- Carries nitrogen down from a hand-set flow valve and is the valve's only support.
- Below: a union with an M12 male stud, 10 mm long, pointing up.
- Above: the valve, 110 g, with an M12 male stud, 10 mm long, pointing down. To be in easy reach, its seat should be 160 to 200 mm above the union's.
- Gas: 4 bar, dry and clean.
- Motion: the whole column goes up and down by 40 mm at 100 mm/s. Fixed hose fittings pass 24 mm from its axis, and the middle of a fixed 4 mm cable, which leads to the cylinder's piston switches, 13 mm.
- Surroundings: weld fume and warm air, behind a spatter shield.
- 30 a year.

A pipe with a thread in each end is enough, so I start from drawn 6061 tube, 16 mm outside and 10 mm inside. The bore is just under the 10.2 mm tapping size of M12, so the tube needs almost no drilling before it is tapped.

Each thread is 13 mm deep and takes the whole 10 mm stud. M12 is a parallel thread and does not seal by itself, so both studs go in with anaerobic thread sealant, which also keeps them from turning when the valve is set. The wall left outside it is 2 mm. At 4 bar the hoop stress there is 0.4 x 12 / (2 x 2) = 1.2 MPa; handling the valve loads the pipe more than the gas does.

Sawn to 183 mm, it puts the valve within reach. Its 8 mm radius leaves 16 mm to the fixed fittings over the whole stroke, but only 13 - 8 - 2 = 3 mm to the switches' cable. A loose cable can sag that far and rub, so it must be tied back from the pipe.

The model, in build123d:

```python
"""Gas riser."""

from build123d import *

X, Y, Z = Vector(1, 0, 0), Vector(0, 1, 0), Vector(0, 0, 1)
CUT = Mode.SUBTRACT
PITCH = {3: 0.5, 4: 0.7, 5: 0.8, 6: 1, 8: 1.25, 10: 1.5, 12: 1.75, 20: 2.5}
CORE = {3: 2.5, 4: 3.3, 5: 4.2, 6: 5, 8: 6.8, 10: 8.5, 12: 10.2, 20: 17.5}


def facing(at, way, across=None):
    """A place at a point, with its z along way."""
    return Location(Plane(origin=at, z_dir=way, x_dir=across or (Y if abs(way.X) > 0.5 else X)))


RISER_D = 16
RISER_WALL = 3
RISER_THREAD = 13
RISER_Z = (22, 205)


def rods(points, way, d, length, mode=Mode.ADD):
    with Locations(*[facing(Vector(p) + way * length / 2, way) for p in points]):
        Cylinder(d / 2, length, mode=mode)


def drilled(points, way, d, depth):
    rods(points, way, d, depth, CUT)


def tapped(points, way, m, depth, blind=True):
    """A thread at its major diameter; a blind one is drilled two pitches deeper."""
    drilled(points, way, m, depth)
    if blind:
        drilled(points, way, CORE[m], depth + 2 * PITCH[m])


length = RISER_Z[1] - RISER_Z[0]
with BuildPart() as p:
    rods([(0, 0, 0)], Z, RISER_D, length)
    drilled([(0, 0, 0)], Z, RISER_D - 2 * RISER_WALL, length)
    tapped([(0, 0, 0)], Z, 12, RISER_THREAD)
    tapped([(0, 0, length)], -Z, 12, RISER_THREAD)

result = p.part
```
